The cast base of an industrial robot has a service window at the front, closed by a steel plate. This part seals the joint between them.

- Datum: the centre of the window, which is 144 × 80 mm with 14 mm corner radii.
- The face round the window is cast and painted, not machined.
- The plate is 196 × 130 mm and 3 mm thick, with M5 screws at (±88, ±55).
- A steel ring round each screw, 8 mm across and 2 mm thick, holds the plate off the face.
- Keep out grinding dust and water jets (IP65) at 0 to 45 °C.
- The plate comes off for service and goes back on.
- 200 a year.

The face is as cast, so the seal has to follow its unevenness under a thin plate with only four screws. A hard gasket or a cord would need a machined face. Closed-cell EPDM foam does it with little force and lets no water through its cells.

I take 3 mm sheet. The steel rings stop the plate at 2 mm, so the foam beside them is squeezed by a third, however hard the screws are pulled. Between the screws the plate bows. A soft grade of foam pushes back with about 0.035 N/mm², which on the two 25 mm bands makes 1.75 N per mm of length. Over the 176 mm between screws that lifts the middle by at most 5 × 1.75 × 176⁴ / (384 × 210,000 × 130 × 3³ / 12) = 0.36 mm. There the foam is still squeezed by 0.64 mm, a fifth, and the unevenness of the face has to stay well within that. A firmer grade would bow the plate more, so the foam must be a soft one.

The outline follows the plate and the opening follows the window, which leaves a band 25 mm wide above and below and 26 mm at the sides. The four holes are 8 mm, the size of the rings, so the gasket holds the rings in place while the plate is fitted. They keep 6 mm of foam to the outer edge. A flat shape like this is cut straight from sheet.

CAD program (build123d, mm):

```python
"""Front gasket."""

from build123d import *

SHEET = 3.04
FOAM = 3
SPACER = {4: (4.3, 7), 5: (5.3, 8), 6: (6.4, 10)}  # bore and outside, by thread
UP = (Align.CENTER, Align.CENTER, Align.MIN)
CUT = Mode.SUBTRACT


def corners(x, y):
    return [(x, y), (-x, y), (-x, -y), (x, -y)]


def outline(points, plane=Plane.XY):
    """A sketch through the points (x, y) or (x, y, corner radius)."""
    area = sum(a[0] * b[1] - a[1] * b[0] for a, b in zip(points, points[1:] + points[:1]))
    with BuildSketch(plane) as sketch:
        Polygon(*[p[:2] for p in (points if area > 0 else points[::-1])], align=None)
        for x, y, *radius in points:
            if radius:
                fillet(sketch.vertices().sort_by_distance((x, y, 0))[0], radius[0])
    return sketch.sketch


def oblong(x0, x1, y0, y1, *radii):
    """The corners of a rectangle, with one radius, or with four from (x0, y0) on."""
    points = [(x0, y0), (x1, y0), (x1, y1), (x0, y1)]
    return [(*p, r) for p, r in zip(points, radii * 4)] if radii else points


def window(length, width, radius, x=0, y=0):
    return oblong(x - length / 2, x + length / 2, y - width / 2, y + width / 2, radius)


def posts(plane, spots, d, height, mode=Mode.ADD):
    with Locations(plane), Locations(*spots):
        Cylinder(d / 2, height, align=UP, mode=mode)


FRONT_PLATE = (196, 130, SHEET)
FRONT_SPOTS = corners(88, 55)
FRONT_WINDOW = (144, 80, 14)


def plate(length, width, thickness, radius, *holes, windows=()):
    with BuildPart() as sheet:
        extrude(outline(window(length, width, radius)), thickness)
        for spots, d in holes:
            posts(Plane.XY, spots, d, thickness, CUT)
        for points in windows:
            extrude(outline(points), thickness, mode=CUT)
    return sheet.part


result = plate(*FRONT_PLATE[:2], FOAM, 4, (FRONT_SPOTS, SPACER[5][1]), windows=[window(*FRONT_WINDOW)])
```
